- Body of a horizontal boom that slides through a carriage and carries 454 kg at either end.
- Travel: 4,297 between stops. The carriage's guides are 1,396 long over their felt wipers, and must stay covered. Rollers stand 1,092 apart and are placed to suit the height.
- Two steel ways, 50 high and 32 wide, are welded along top and bottom, centred 30 in front of the back face.
- At full reach the load hangs 4,764 beyond the front roller. It may bend the boom 6 mm.
- Datum: left end, mid-height of the back face. Threads there: 18 M8 for a rack, from x = 302.6 at 251.3 pitch, z = 119; M8 at x = 598, 642, 5,055, 5,099, z = -25; M6 at x = 110, 146, 4,591, 4,627, z = -85.
- A hand must reach inside through the front, near the right end.
- Room: 230 deep, 330 high, 6,100 long. 20 a year.

Stiffness governs. I take 12 x 8 in rectangular tube, 305 mm high, with an 8 mm wall in S355. With the ways it reaches 202 million mm⁴, and the load bends it 4,454 x 4,764² x 5,856 / (3 x 206,000 x 202 million) = 4.7 mm. An 8 in square tube of the same wall would bend 10.6 mm.

Travel and guides need 4,297 + 1,396 = 5,693 mm. I saw it to 6,000 mm, which comes out of one 20 ft length without a joint.

The M8 threads get 8 mm of wall, one full diameter, so the back needs no welded pads. They are drilled after the ways are finished and measured from them, so that the rack runs true to the rollers. A 114 mm hand hole goes through the front wall only, 230 mm from the right end, at mid-height where bending stress is lowest. Left as cut, its edges are sharp and can cut the hand that reaches in, so both edges, inside and outside the wall, have a 0.5 mm chamfer at 45 degrees.

The ways stand 26 mm inside the middle of the back wall, so the top and bottom walls bend locally under a roller. That strain is to be measured.

The model, in CadQuery:

```python
"""Boom tube. The origin is at the left end, in the middle of the section; the brief's datum on the back face lies at y = 101.5."""

import cadquery as cq
from math import pi

STROKE = 4267  # between the limit switches
OVERRUN = 15  # from each switch on to its hard stop
SADDLE_Z = 3175
BOOM_H, BOOM_W, BOOM_R = 305, 203, 14
BOOM_T = 8
BOOM_X = -720
BOOM_L = 6000  # the saw's longest, a little under the 20 ft length
HAND_HOLE_X, HAND_HOLE_D = 5050, 114
EDGE_BREAK = 0.5  # at 45 degrees, on both edges of the hand hole
REACH_OUT = 20
REACH_IN = STROKE + 2 * OVERRUN - REACH_OUT
MODULE = 3
PINION_TEETH = 26
PINION_R, TOOTH_PITCH = MODULE * PINION_TEETH / 2, pi * MODULE
PINION_X, PINION_Z = -430, SADDLE_Z + 60
RACK_TEETH = 160
RACKS = 3
RACK_SCREWS = 6
RACK_SCREW_Z = 20
RACK_L = RACK_TEETH * TOOTH_PITCH
RACK_X = PINION_X - 12 * TOOTH_PITCH
RACK_HOLES = [(k + 0.5) * RACK_L / RACK_SCREWS for k in range(RACK_SCREWS)]
STOP_L = 80
STOP_Z = SADDLE_Z - 25
STOP_SCREW = 22
BOOM_STOPS = (-STOP_L - REACH_OUT, STOP_L + REACH_IN)
STRIKER_TOP = 80
STRIKER_SCREW = 18
SWITCH_TRIP = 7
STRIKER_LEAD = STRIKER_TOP / 2 + SWITCH_TRIP - OVERRUN
REACH_SWITCH_X, REACH_SWITCH_Z = (-540, -420), SADDLE_Z - 85
REACH_STRIKERS = (REACH_SWITCH_X[0] - REACH_OUT - STRIKER_LEAD, REACH_SWITCH_X[1] + REACH_IN + STRIKER_LEAD)
SIDES = (-1, 1)

RACK_Z = PINION_Z + PINION_R
RACK_SCREW_PLACES = [(RACK_X + k * RACK_L + x, RACK_Z + RACK_SCREW_Z) for k in range(RACKS) for x in RACK_HOLES]
BOOM_STOP_SCREWS = [(x + s * STOP_SCREW, STOP_Z) for x in BOOM_STOPS for s in SIDES]
BOOM_STRIKER_SCREWS = [(x + s * STRIKER_SCREW, REACH_SWITCH_Z) for x in REACH_STRIKERS for s in SIDES]


def box_tube(width, height, wall, radius, length, plane="XY"):
    outer = cq.Sketch().rect(width, height).vertices().fillet(radius)
    inner = cq.Sketch().rect(width - 2 * wall, height - 2 * wall).vertices().fillet(radius - wall)
    bore = cq.Workplane(plane).placeSketch(inner).extrude(length)
    return cq.Workplane(plane).placeSketch(outer).extrude(length).cut(bore)


part = box_tube(BOOM_W, BOOM_H, BOOM_T, BOOM_R, BOOM_L, "YZ")

hand_hole = cq.Workplane("XZ").center(HAND_HOLE_X - BOOM_X, 0).circle(HAND_HOLE_D / 2).extrude(BOOM_W)
part = part.cut(hand_hole)
part = part.edges(cq.selectors.RadiusNthSelector(-1)).chamfer(EDGE_BREAK)

for size, places in ((8, RACK_SCREW_PLACES + BOOM_STOP_SCREWS), (6, BOOM_STRIKER_SCREWS)):
    screw_holes = (
        cq.Workplane("XZ", origin=(0, BOOM_W / 2, 0))
        .pushPoints([(x - BOOM_X, z - SADDLE_Z) for x, z in places])
        .circle(size / 2)
        .extrude(2 * BOOM_T, both=True)
    )
    part = part.cut(screw_holes)

result = part
```
